Two people lift our folded drone into a pickup, one on each side. This is the left grip. It also has to carry a clip that holds the folded front arm, about 5 kg.

Sizes are from the aircraft's centre: x to the left, y aft, z from the floor. The handle fixes to the outer face of a side beam, at x = 250. The beam is 72 mm high and 30 mm wide, falls 17.5° to the rear, and its middle is at z = 431 where y = 0. M6 threads are reached through the beam at (y, z) = (-318, 545), (-140, 488) and (-104, 474). The clip's two screws sit at y = -108, z = 580 and 556.

The tank's side comes out to x = 186 at y = -137 and lies further in ahead of that. Ahead of y = -245 the battery's guide stands on the beam. Its outer face is at x = 202, and its rear rib, near y = -280, slopes from there at z = 609 out to x = 236 at z = 567. The folded arm, a 52 mm tube, passes outside at x = 293, z = 568. The whole machine weighs up to 58 kg, and a gloved hand must fit. 20,000 a year.

Half of 58 kg is 285 N in one hand. On the edge of a 4.5 mm plate, over a hand's width of 85 mm, that presses with 0.75 MPa and hurts. So the plate carries a flange that reaches 40 mm inward, to x = 210, with its underside level with the opening's top edge to within 1 mm. The fingers lift on plate and flange together, and the width of 44.5 mm brings the pressure to about 0.075 MPa. A flange along the top of the plate, 13 mm higher, would leave them on the bare 4.5 mm edge, at 0.75 MPa. By stopping at x = 210 the flange passes over the rib of the battery's guide with 4 mm to spare, and it stays clear of the tank.

The body is a plate, 4.5 mm thick, flat on the beam's outer face, with an opening about 110 mm long under the grip. Ribs run down both uprights from the flange and end above the beam. They keep the grip from twisting, as the hand pulls about 20 mm inboard of the plate.

Three M6 screws hold it at the given threads. Two 10 mm bosses behind the rear upright give the clip's screws more depth than the plate has.

It is moulded in PA6-GF30, and everything draws in one direction. The folded arm leaves 28 mm for gloved fingers, which is tight. That and the damp grip's strength need a lifting test.

CAD program (CadQuery, mm):

```python
"""Left handle."""

from math import atan2, degrees, hypot, radians, tan
import cadquery as cq

SLOPE, BEAM_LEVEL = 17.5, 431               # the side beams fall to the rear
BEAM_OUT = 250
DRAFT = 1
CLEAR = {3: 3.4, 4: 4.5, 5: 5.5, 6: 6.6, 8: 9, 10: 11}
PILOT = {2.9: 2.3, 3.5: 2.8, 4.2: 3.4, 4.8: 3.8}   # for thread-forming screws in plastics
SIDE = "YZ"                                 # sketch in y, z; depth along x


def bar(a, b, width, x0, x1):
    """A strip from a to b, narrowing from x0 toward x1."""
    dy, dz = b[0] - a[0], b[1] - a[1]
    return (
        cq.Workplane(SIDE, origin=(x0, (a[0] + b[0]) / 2, (a[1] + b[1]) / 2))
        .transformed(rotate=(0, 0, degrees(atan2(dz, dy))))
        .rect(hypot(dy, dz), width)
        .extrude(x1 - x0, taper=DRAFT)
    )


def beam_level(y):
    return BEAM_LEVEL - y * tan(radians(SLOPE))


HANDLE_BOLTS = [(-140, 488), (-104, 474)]
HANDLE_T = 4.5
HANDLE_FOOT = (-318, 545)
HIGH_CLIP_Y = -108
HIGH_CLIP_SCREWS = (580, 556)


def make_left_handle():
    """Carrying handle; its plate lies on the beam's outer face."""
    face, above = BEAM_OUT + HANDLE_T, lambda y: beam_level(y) + 40
    points = [(-340, 540), (-308, 530), (-290, 560), (-276, 606), (-166, 610), (-162, 480), (-95, 460), (-52, 470), (-52, 490), (-90, 545), (-92, 608),
              (-135, 628), (-296, 623), (-318, 585)]
    outline = cq.Sketch().polygon(points + points[:1]).vertices().fillet(3)
    outside = cq.Workplane(SIDE, origin=(face, 0, 0))
    clip_screws = [(HIGH_CLIP_Y, z) for z in HIGH_CLIP_SCREWS]

    handle = outside.placeSketch(outline).extrude(-HANDLE_T, taper=DRAFT)

    # The hand lifts on the flange, which lies level with the opening's top edge and passes over the battery guide's rib
    for a, b in [((-292, 607.5), (-137, 613.1)), ((-162, 613.3), (-160, above(-160))), ((-137, 613.1), (-128, above(-128)))]:
        handle = handle.union(bar(a, b, 3.6, BEAM_OUT + 1, 210))

    gusset = (
        cq.Workplane(SIDE, origin=(face, 0, 0))
        .polyline([(-160, above(-160) + 22), (-200, above(-200) - 2), (-160, above(-160) - 2)])
        .close()
        .extrude(-HANDLE_T, taper=DRAFT)
    )
    handle = handle.union(gusset)

    for a, b in [((-292, 607.5), (-299, 588)), ((-280.5, 608), (-289, above(-289) + 4))]:
        handle = handle.union(bar(a, b, 3.2, BEAM_OUT + 1, 240))

    bosses = cq.Workplane(SIDE, origin=(BEAM_OUT, 0, 0)).pushPoints(clip_screws).circle(10 / 2).extrude(242 - BEAM_OUT, taper=DRAFT)
    pilots = cq.Workplane(SIDE, origin=(face, 0, 0)).pushPoints(clip_screws).circle(PILOT[4.8] / 2).extrude(242 - face)
    bolts = cq.Workplane(SIDE, origin=(face, 0, 0)).pushPoints(HANDLE_BOLTS + [HANDLE_FOOT]).circle(CLEAR[6] / 2).extrude(-HANDLE_T)
    return handle.union(bosses).cut(pilots).cut(bolts)


result = make_left_handle()
```
